This arm carries two motors, back to back, at one corner of a drone. Datum: motor axis, x outward, y toward the side brace, z up from the underside, mm.

- Root: clamped between two plates 6 apart, whose edges lie at x = -48. M2 screw at x = -55.5, M2.5 at -67.5, 1.5 mm pins at -61.5 and -73.5. Room ends at x = -84.
- Upper motor, on top: four M2 threads on a 12 circle at 45°, 2.6 deep; shaft 3 across, whose end turns 0.1 above the mounting face; bell 19.7 across.
- Lower motor's carrier: a 2 mm plate at z = 0 to 2, from x = -29.3 outward, with M2.5 nuts at x = 13.3 and -23.6.
- Brace: 2 mm plate, also at z = 0 to 2, M2.5 nut at (-10.9, 11.7).
- The upper motor's screws must be reachable with the carrier off.
- Loads: 10 N up at the motor; 20 N sideways at the outer end.
- 300 a year.

The root gap sets 6 mm, and carrier and brace take the lowest 2 mm from x = -29.5 outward. So the arm is a 6 mm phenolic laminate plate with a 2 mm rebate, routed from sheet.

The shank is 11 mm wide. At 10 N the highest stress is at the inner carrier screw, where the arm is 4 mm thick and recessed: 236 N mm / 21 mm³ = 11 MPa. The sideways push gives 20 × 80.8 / 121 = 13.4 MPa at the outer pin's hole. The laminate bears about 100.

The motor's four screws are countersunk into the rebate's floor, 0.15 mm below it, so that the carrier closes flat. A 4.5 mm hole keeps the shaft's end from rubbing on the arm.

The carrier and brace screws sit in 5.6 mm recesses, 2 mm deep, which keeps the heads below the top face. Both carrier screws lie outside the bell, where a key can reach them. A lug on one side covers the brace's end. The tip runs on to x = 19.3, about 9 mm past the bell, so that a branch that gets in between the propellers meets the arm before the motors.

The part in CadQuery (millimetres):

```python
"""Upper arm A."""

import math
import cadquery as cq

M2_CLEAR = 2.2
M25_CLEAR = 2.7
M2_SUNK = 0.15
M2_SINK = 4.5 + 2 * M2_SUNK  # ISO 10642 M2 head, below the face so that the two arms close
LOWER_ARM, UPPER_ARM = 2, 4  # at the motors, where the short lower arm lies in a rebate of the upper one
ARM_ANGLE = 43
ARM_COS, ARM_SIN = math.cos(math.radians(ARM_ANGLE)), math.sin(math.radians(ARM_ANGLE))
TIP_BOLT, MID_BOLT, CAGE_BOLT, ROOT_BOLT = 13.3, -23.6, -55.5, -67.5
REBATE_AT = -29.5
ROOT_PINS = (-61.5, -73.5)
PIN_D = 1.5
BRACE_SETBACK = 16
BRACE_BOLT = (-BRACE_SETBACK * ARM_SIN, BRACE_SETBACK * ARM_COS)
RECESS_D, RECESS_DEPTH = 5.6, 2
MOTOR_PCD, SHAFT_RELIEF = 12, 4.5  # motor base: four M2 on a 12 mm circle
ARM_SHANK = [(-77.5, 5.5, 5), (-29, 5.5, 15), (MID_BOLT, 6.6, 8)]  # outlines are corners (x, y, radius)
ARM_NECK = [(-16.5, 4.8, 6), (-7, 11.4, 5), (-0.5, 8.2, 5)]
ARM_LUG = [(-17.5, 5.4, 3), (-14.8, 9, 3), (-16, 15.4, 3.8), (-8.3, 17, 3.8), (-4.6, 11, 5), (0, 8.2, 4)]
ARM_TIP = [(5.8, 11.4, 4), (10, 7.4, 6), (19.3, 4.6, 4.5)]


def flipped(corners):
    """The same corners on the other side of the x axis, in running order."""
    return [(x, -y, r) for x, y, r in corners[::-1]]


def outline(corners):
    """A closed wire of straights and arcs, from corners (x, y, radius)."""
    arcs = []
    for before, (x, y, r), after in zip(corners[-1:] + corners, corners, corners[1:] + corners[:1]):
        corner = cq.Vector(x, y)
        back = (cq.Vector(*before[:2]) - corner).normalized()
        on = (cq.Vector(*after[:2]) - corner).normalized()
        reach = r / math.tan(math.acos(back.dot(on)) / 2)
        arcs.append((corner + back * reach, corner + on * reach))
    wire = cq.Workplane("XY").moveTo(arcs[-1][1].x, arcs[-1][1].y)
    for start, end in arcs:
        wire = wire.lineTo(start.x, start.y).tangentArcPoint((end.x, end.y), relative=False)
    return wire.close()


mirrored = False

blank = outline(ARM_SHANK + ARM_LUG + ARM_TIP + flipped(ARM_SHANK + ARM_NECK + ARM_TIP))
arm = (
    blank
    .pushPoints([(0, 0)]).circle(SHAFT_RELIEF / 2)
    .pushPoints([(CAGE_BOLT, 0)]).circle(M2_CLEAR / 2)
    .pushPoints([(ROOT_BOLT, 0)]).circle(M25_CLEAR / 2)
    .pushPoints([(u, 0) for u in ROOT_PINS]).circle(PIN_D / 2)
    .extrude(LOWER_ARM + UPPER_ARM)
)
rebate = cq.Workplane("XY").box(60, 40, LOWER_ARM, centered=(False, True, False)).translate((REBATE_AT, 0, 0))
arm = (
    arm.cut(rebate)
    .copyWorkplane(cq.Workplane("XY", origin=(0, 0, LOWER_ARM)).workplane(invert=True))
    .polarArray(MOTOR_PCD / 2, 45, 360, 4)
    .cskHole(M2_CLEAR, M2_SINK, 90)
    .copyWorkplane(cq.Workplane("XY", origin=(0, 0, LOWER_ARM + UPPER_ARM)))
    .pushPoints([(TIP_BOLT, 0), (MID_BOLT, 0), BRACE_BOLT])
    .cboreHole(M25_CLEAR, RECESS_D, RECESS_DEPTH)
)
if mirrored:
    arm = arm.mirror("XZ")

result = arm
```
